A mapping camera hangs in a drone's hull on rubber mounts and looks down. Between camera and mounts we need a carrier. Origin on the lens axis, x across, y along the hull, in mm.

- Camera: box 58 × 64, up to 350 g, standing on top of the carrier. Four M3 holes at (±23, ±26). The lens, 50 across, points down through the carrier.
- Rubber mounts: four, with M3 threads, at (±35, ±18), also on top. Screws reach both sets of holes from below.
- The unit goes in from below, past two bosses that come within 35 of the axis on either side, at y = −4 to 4.
- Camera screws are M3 × 6 and need at least 2.5 mm of thread.
- Load: 3 g in flight, 10 N in all.
- Fair weather, some damp. Light, and cheap at 60 a year without tooling.

All the holes lie in one plane and the load is small, so a flat plate will do. I laser-cut it from 3 mm birch plywood: light, stiff for its weight and free of tooling. Varnish keeps the damp out. With M3 × 6 screws, 3 mm of plate leaves 3 mm of thread in the camera.

A plain rectangle wide enough for the mounts would catch the two bosses. So the body is 66 mm wide, 2 mm clear of each boss, and only two bars at y = ±18, each 81 × 14 mm, reach out to the mounts.

The lens hole is 51 mm across. It leaves 7.5 mm of wood at the sides and 6.5 mm at front and rear. At 3 g each mount takes 2.6 N, some 14 mm from the nearest camera screw: 37 N mm, about 2.5 MPa over a 10 mm wide strip. That is little for birch plywood. Corners are rounded to 3 mm, and all eight screw holes are 3.3 mm.

The part in build123d (millimetres):

```python
"""Camera plate."""

from build123d import *

PLY = 3
CAMERA_SCREW = (23, 26)
DAMPER = (35, 18)
CAMERA = (58, 64, 33)
LENS_D = 50
CUT = Mode.SUBTRACT


def corners(x, y):
    return [(i * x, j * y) for i in (-1, 1) for j in (-1, 1)]


with BuildPart() as plate:
    with BuildSketch() as sketch:
        Rectangle(CAMERA[0] + 8, CAMERA[1])
        with GridLocations(0, 2 * DAMPER[1], 1, 2):
            Rectangle(2 * DAMPER[0] + 11, 14)
        fillet(sketch.vertices(), 3)
        Circle(LENS_D / 2 + 0.5, mode=CUT)
        with Locations(*corners(*DAMPER), *corners(*CAMERA_SCREW)):
            Circle(1.65, mode=CUT)
    extrude(amount=PLY)

result = plate.part
```
